This beam forms the level top of one truss frame in a theatre's moving floor. Let x run forward from its rear end, which butts squarely against an edge tube 150 mm deep. Post tops and deck joists leave 150 mm of height for it. A post supports it at x = 1,085 and a brace at x = 118. Its top edge ends at x = 2,875, where a beam of the same section continues downwards at 9°; the next post stands under that one, at x = 2,920. A twin frame lies alongside, 110 mm away between centres. M20 bolts, preloaded to 137 kN, clamp the two at x = 960 and 2,680, inside welded sleeves of 40 mm outside diameter. Load between posts: 8 kN, spread. Six a year, used indoors.

Rectangular tube of 150 × 100 × 6 mm in S355 fills the height and leaves 10 mm between twin frames. Over the 1,835 mm between posts, 8 kN gives 8 × 1.835/8 = 1.8 kN m. With a section modulus of 111 cm³ that is 16 MPa.

The rear end is sawn square. The front end is cut at 4.5°, half the change of slope, so both beams show the same outline at the joint and can be welded all round. The axis is 2,869 mm long.

Two 40.5 mm holes go through the width at mid-depth, where bending stress is least. Their half millimetre lets raw tube sleeves slip in before welding. The sleeves take the 137 kN clamp force, which would otherwise press the tube's thin walls together.

The part in build123d (millimetres):

```python
"""Level beam, along X from its rear end at x = 0, with its top towards +Y.

KINK_X, BACK_X and LEVEL_SLEEVES are measured from the middle of the floor's base, 2,430 mm in front of that end.
"""

import math
from collections import namedtuple
from build123d import *

Section = namedtuple("Section", "depth width wall")
BEAM = Section(150, 100, 6)
KINK_X = 445
SLOPE = 9
BACK_X = -2530  # rear face of the edge tube; the beam starts one tube width in front of it
SLEEVE_HOLE = 40.5  # the sleeves are raw tube, and slip in before they are welded
LEVEL_SLEEVES = (-1470, 250)


def tan(angle):
    return math.tan(math.radians(angle))


Cut = namedtuple("Cut", "section length mitres bevels sleeves", defaults=[(0, 0), (0, 0), ()])
KINK_BACK = BEAM.depth / 2 * tan(SLOPE / 2)  # the mitre crosses the beams' axes this far from the kink
LEVEL_RUN = KINK_X - KINK_BACK - BACK_X
LEVEL_BEAM = Cut(BEAM, LEVEL_RUN - BEAM.width, (0, SLOPE / 2), sleeves=[x - BACK_X - BEAM.width for x in LEVEL_SLEEVES])
cut = LEVEL_BEAM

depth, width, wall = cut.section
spare = 2 * depth
with BuildPart() as part:
    with BuildSketch(Plane.YZ.offset(-spare)):
        RectangleRounded(depth, width, 2 * wall)
        RectangleRounded(depth - 2 * wall, width - 2 * wall, wall, mode=Mode.SUBTRACT)
    extrude(amount=cut.length + 2 * spare)
    split(bisect_by=Plane((0, 0, 0), z_dir=(1, -tan(cut.mitres[0]), -tan(cut.bevels[0]))))
    split(bisect_by=Plane((cut.length, 0, 0), z_dir=(-1, tan(cut.mitres[1]), tan(cut.bevels[1]))))
    for x in cut.sleeves:
        with Locations((x, 0)):
            Hole(SLEEVE_HOLE / 2)

result = part.part
```
